- Carries the middle of a transverse leaf spring under a light vehicle's frame.
- Datum: the spring's centre. The frame's two aluminium 6061-T6 rails pass overhead, centred 139 mm to each side, with bottom flanges 50 mm wide. The spring's top face must lie 50 mm below those flanges.
- The leaves are 50 mm wide. Four M10 bolts come up from a clamp plate below, at 35 mm sideways and 30.3 mm lengthwise from the centre, and take lock nuts on top.
- The spring's centre bolt has a head 13 mm across and 8 mm high, standing up from the top leaf. It should locate the spring.
- Worst load: one wheel pushes up with 2.5 kN, 350 mm from the centre, while the other hangs free.
- Mud and spray. 2,000 a year.

The one-wheel jolt decides this piece. The nearer rail takes 2.5 kN x 489/278 = 4.4 kN, which bends the seat by 457 Nm at the clamp bolts.

I use a channel, open upward, 100 wide and 50 high, whose wall tops are welded under the rails. Its depth sets the spring's level, and the lock nuts sit inside. The web is 12 mm thick because it carries the nuts and passes the moment on; the walls are 6 mm. With the bolt holes taken out, 7,200 mm³ remain, so the stress is 64 MPa.

It is 6061-T6, like the rails, extruded to this section, sawn to 330 mm and drilled. That length reaches under both rail flanges. Four 11 mm holes pass the bolts, and a 13.5 mm hole takes the centre bolt's head, which is lower than the web is thick and so locates the spring without touching anything above.

The part in CadQuery (millimetres):

```python
"""Spring seat."""

import cadquery as cq

CENTRE_HOLES = (8.2, 13.5, 17)
SPRING_SEAT = (330, 100, 50, 6)
CLAMP_HOLES = (70, 60.6)
SPRING_WEB = 12  # the seat's web carries the clamp's nuts and the spring's moment


def mirrored(half):
    """A whole outline from its half at +x."""
    return [*half, *((-x, y) for x, y in reversed(half) if x)]


def spring_seat_outline():
    _, w, h, wall = SPRING_SEAT
    return mirrored([(w / 2, 0), (w / 2, h), (w / 2 - wall, h), (w / 2 - wall, SPRING_WEB)])


seat = (
    cq.Workplane("YZ")
    .polyline(spring_seat_outline())
    .close()
    .extrude(SPRING_SEAT[0] / 2, both=True)
    .faces("<Z")
    .workplane(origin=(0, 0, 0))
    .rarray(*CLAMP_HOLES, 2, 2)
    .hole(11)
    .faces("<Z")
    .workplane(origin=(0, 0, 0))
    .hole(CENTRE_HOLES[1])
)

result = seat
```
